- This part holds the free end of a gearmotor's torque arm, so that the gearmotor cannot turn round the shaft it drives.
- It stands on the outer face of a 12 mm steel plate, 125 mm from the shaft's axis.
- The arm's inner face lies 38 mm out from that plate. The arm is 8 mm thick, with a 13.5 mm hole for an M12 bolt and an eye of 24 mm radius round it.
- Load: 300 N m at the peak, so 2.4 kN across the post, in either direction.
- Room: 45 mm in radius round its axis, before a bearing housing and an earth lug.
- The bolt comes out whenever the gearmotor is serviced.
- Indoors, dusty. 12 a year.

This is a short cantilever with a thread in its end. I saw it from 40 mm bright S235 bar, 38 mm long, and weld it to the plate. Bright bar needs no turning, and its sawn end is the arm's seat.

The load acts at the middle of the arm, 42 mm from the plate, and gives 101 N m at the weld. A 40 mm bar has a modulus of 6,280 mm³, so the stress is 16 MPa. A 20 mm bar would hold too, at about 130 MPa, but would leave only 4 mm of steel round the thread and a narrow seat. At 40 mm the seat nearly fills the arm's 48 mm eye.

The M12 thread is 24 mm deep in a 30 mm hole. An M12 x 25 bolt through the 8 mm arm engages 17 mm of it, enough to be undone and tightened many times. The last 8 mm stay solid at the weld.

CAD program (FreeCAD, mm):

```python
"""Torque post."""

import FreeCAD as App
import Part
from FreeCAD import Vector

AXLE_TAP = 24
HANGER_X = 592
HANGER_T = 12
REDUCER_X = 650
TORQUE_POST_D = 40
TORQUE_POST_HOLE = 30
TORQUE_ARM_T = 8
TORQUE_ARM_X = REDUCER_X - TORQUE_ARM_T  # on the reducer's inner face, next to the bearing

length = TORQUE_ARM_X - HANGER_X - HANGER_T
post = Part.makeCylinder(TORQUE_POST_D / 2, length)
post = post.cut(Part.makeCylinder(6, AXLE_TAP, Vector(0, 0, length - AXLE_TAP)))
post = post.cut(Part.makeCylinder(5.1, TORQUE_POST_HOLE, Vector(0, 0, length - TORQUE_POST_HOLE)))

result = post
Part.show(result)
```
